Two hose pumps stand on this part, 0.9 kg together. If a tube splits, it must lead water or dilute bleach away from the electronics below. Take x from the instrument's centreline (rightward seen from behind), y forward from the back, z up from the bench.

- Deck beneath: top z 190, open under the motors and round the two hoses that go down, M4 studs at (−13,120) and (−13,198). At its right edge a wall drops to a drained floor; its outer face is x 20, and liquid must fall beyond that.
- Rear wall: face y 4, M4 stud at x −20, z 208.
- Pumps at (−13,77) and (−13,163): motor below, head above, joined through this part by M3 screws on a 31 mm square. The head centres itself on the motor by a spigot, 26 across and 1.8 long.
- Hoses, 3.2 thick: two go down at (−29.6,18) and (3.6,18); others leave forward at z 211.5.
- Free room: x above −50, y below 212; within 4 mm of the rear wall, x above −42.

400 a year, please.

A leak has to leave on one side only, so three edges are turned up and the right one is turned down. A flat edge that ends 3 mm beyond the wall below isn't enough: a slow leak clings to it and can creep back under it, to the wall and in between tray and deck. So this edge has a lip turned down by 9 mm, to z 183, with its outer face at x 25. The lip hangs 3 mm clear of the wall, and drops fall from its lower end. The front and back edges end at x 21, where the lip's bend begins. That is only 1 mm beyond the wall, and a leak that runs along them could creep back there. So the open corner at each end of the lip is filled with neutral-cure silicone sealant, out to x 25 and as high as the front kerb, to lead the leak onto the lip. The left and front kerbs stand 7 mm above the tray's floor. Their tops, at z 199, stay 11 mm under the hoses that leave forward. The back edge rises 26 mm, which puts its stud hole well above any liquid.

Each pump clamps the 2 mm sheet between head and motor. The 1.8 mm spigot therefore stops short of the motor's face, and its 27 mm hole leaves 0.5 mm all round, so the motor centres the head and the tray doesn't. The two hoses going down pass through 7 mm holes, sized for sealing grommets.

It is aluminium 5052-H32, laser-cut and bent, and left bare, so bleach must be wiped off. The bends leave the two left corners open by about 4 mm, right down to the floor. The floor is level, so through open corners a leak runs out there too, onto the deck and toward the openings round the motors, with the electronics below. Both corners are therefore filled from inside with neutral-cure silicone sealant, to the kerbs' full 7 mm, before the tray is used; how much still leaks there is to be tested. Within 4 mm of the rear wall the sealant must stay at x above −42, where the free room ends, so in the back corner it is laid as a fillet across the inside.

The model below leaves out the sealant.

The part in build123d (millimetres):

```python
"""Pump tray. Its kerbs and lip lead a spill over the chassis wall, to the drain in the floor."""

from build123d import *

T = 2  # sheet; bends have an inside radius of one thickness
BEND = 2 * T
BACK = 2
INSIDE = BACK + T
BAY_Z = 186
CLEAR = {2.5: 2.9, 3: 3.4, 4: 4.5, 5: 5.5}
DECK = BAY_Z + 2 * T
SIDE = 20
TRAY_STUD = (-20, 208)
PUMP_X = -13
PUMP_YS = (77, 163)
TRAY_STUDS, TRAY_SIDES, TRAY_END, KERB = [(PUMP_X, 120), (PUMP_X, 198)], (-45, SIDE + 3 + T), 211, 9  # the lip hangs 3 clear of the chassis wall
REGISTER = (26, 1.8)
TRACK = 19
PUMP_TUBE = 4.8
TUBE_R = TRACK - PUMP_TUBE / 2
MOTOR_PITCH = 31
TRAY_HOLES = [(PUMP_X + x, 18) for x in (-TUBE_R, TUBE_R)]
X, Y, Z = Vector(1, 0, 0), Vector(0, 1, 0), Vector(0, 0, 1)
BELOW = (Align.CENTER, Align.CENTER, Align.MAX)
CUT = Mode.SUBTRACT


def facing(way, *point):
    """A place whose z points that way; if that is level, its y points up."""
    return Plane(point, x_dir=X if abs(way.Z) == 1 else Z.cross(way), z_dir=way).location


def grid(centre, dx, dy=0):
    """Two or four points about a centre."""
    return [(centre[0] + x, centre[1] + y) for x in sorted({-dx / 2, dx / 2}) for y in sorted({-dy / 2, dy / 2})]


def upright(y):
    """Sketch plane in x and z."""
    return Plane.XZ.offset(-y)


def strip(plane, points, width, t=T, radii=None):
    """Bent sheet, by the corners of its middle line."""
    with BuildPart() as part:
        with BuildSketch(plane):
            with BuildLine():
                FilletPolyline(points, radius=radii or 1.5 * t)
            trace(line_width=t)
        extrude(amount=width, dir=plane.z_dir)
    return part.part


def bores(places, d, depth):
    """Holes in the open part, each down from a place on its surface."""
    with Locations(places):
        Cylinder(d / 2, depth, align=BELOW, mode=CUT)


(left, right), y, z, front = TRAY_SIDES, INSIDE + T / 2, DECK + T / 2, TRAY_END - T / 2
with BuildPart() as tray:
    # the four corners that the bends leave open are filled with neutral-cure silicone sealant
    add(strip(Plane.YZ.offset(left + BEND), [(y, 218), (y, z), (front, z), (front, DECK + KERB)], right - left - 2 * BEND))
    add(strip(upright(TRAY_END - BEND), [(right - T / 2, DECK + T - KERB), (right - T / 2, z), (left + T / 2, z), (left + T / 2, DECK + KERB)],
              TRAY_END - INSIDE - 2 * BEND))  # lip, floor and left kerb
    with BuildSketch(Plane.XY.offset(DECK)):
        for points, d in [([(PUMP_X, y) for y in PUMP_YS], REGISTER[0] + 1), (TRAY_STUDS, CLEAR[4]), (TRAY_HOLES, 7),
                          ([p for y in PUMP_YS for p in grid((PUMP_X, y), MOTOR_PITCH, MOTOR_PITCH)], CLEAR[3])]:
            with Locations(points):
                Circle(d / 2)
    extrude(amount=T, mode=CUT)
    bores(facing(-Y, TRAY_STUD[0], INSIDE, TRAY_STUD[1]), 5, T)

result = tray.part
```
